Behind the decorative front of a left-hand drawer stands this wall of the box, which passes a 200 N pull from the front to the drawer's sides. Its datum is the middle of its inner face, x to the right as seen from inside and y up, with y = ±82 free. The sides have housings 6 mm wide, whose floors lie 735 mm apart and whose front flanks lie 6.1 mm behind the box's front face; the bottom is a sheet of up to 6.4 mm with its underside at y = −57, and a square-cut rail, 40 wide and 12 high, runs under it at x = 0 and needs a bearing. The front is held by four 4 mm screws with 14 mm washer heads at x = −244.5 and 255.5, y = ±35, and must be adjustable by 1.5 mm every way; 900 are needed a year, for indoor use.

The wall is 12 mm plywood, 735 × 150 mm, routed from both faces. At each end the outer face is cut back to leave a tongue 5.8 mm thick and 6.6 long. It bottoms in the side's housing, so the tongues set the box's width and the shoulders stay clear.

A groove 6.5 mm wide and 6 deep takes the bottom. Below it, a seat of the same depth carries the rail's end. The seat is 46 mm wide for a 40 mm rail, because the cutter leaves 3 mm radii that the rail's square corners must clear.

The four screw holes are 7 mm wide, which gives a 4 mm screw its 1.5 mm each way, and the 14 mm heads still cover them. The top edges have 1 mm chamfers.

The part in CadQuery (millimetres):

```python
"""Left inner front. The origin is the middle of the outer face; the brief's datum, on the inner face, lies at Z = 12."""

import cadquery as cq

width = 1600
board = 18  # MDF, bought veneered in oak on both faces
ease = 1  # on the edges that a hand meets
gap = 4  # between fronts, and between the halves of a pull
front_w = (width - gap) / 2
opening = (width - 3 * board) / 2
opening_x = (opening + board) / 2
front_screws = [(x, y) for x in (-250, 250) for y in (-35, 35)]
setting_hole = 7  # under a washer head: a front is set 1.5 each way
front_x = (front_w + gap) / 2
slide_room = 13
wall, web = 12, 6  # web: what a housing leaves of a side; the ends bottom on it, so the plywood's thickness doesn't set the box's width
sheet, groove_w, groove_d = 6, 6.5, wall - web  # the groove takes the thickest sheet to EN 315
box_w = opening - 2 * slide_room
box_h = 150
end_l = box_w - 2 * web
end_tongue = 5.8
end_tongue_l = groove_d + 0.6
floor_y = 18 - box_h / 2  # the groove's lower flank, on which the bottom is glued
groove_y = floor_y + groove_w / 2
support_t = 12
support_seat = 46
support_y = floor_y - support_t / 2
seat_r = 3
ON_FACE = (True, True, False)


def drawer_wall(length):
    """Plywood, inner face up, grooved for the bottom."""
    groove = cq.Workplane("XY", origin=(0, groove_y, wall)).box(length, groove_w, 2 * groove_d)
    return (
        cq.Workplane("XY")
        .box(length, box_h, wall, centered=ON_FACE)
        .faces(">Y")
        .edges("|X")
        .chamfer(ease)
        .cut(groove)
    )


def make_drawer_back():
    rebates = (
        cq.Workplane("XY")
        .pushPoints([(-end_l / 2, 0), (end_l / 2, 0)])
        .box(2 * end_tongue_l, box_h, 2 * (wall - end_tongue))
    )
    seat = (
        cq.Workplane("XY", origin=(0, support_y + sheet / 2, wall - groove_d))
        .rect(support_seat, support_t + sheet)
        .extrude(groove_d)
        .edges("|Z")
        .fillet(seat_r)
    )
    return drawer_wall(end_l).cut(rebates).cut(seat)


def inner_front_screws(column):
    """A front covers the whole side but less than half of the divider, so it sits outward of its box."""
    return [(x - column * (front_x - opening_x), y) for x, y in front_screws]


column = -1

result = (
    make_drawer_back()
    .copyWorkplane(cq.Workplane("XY", origin=(0, 0, wall)))
    .pushPoints(inner_front_screws(column))
    .hole(setting_hole)
)
```
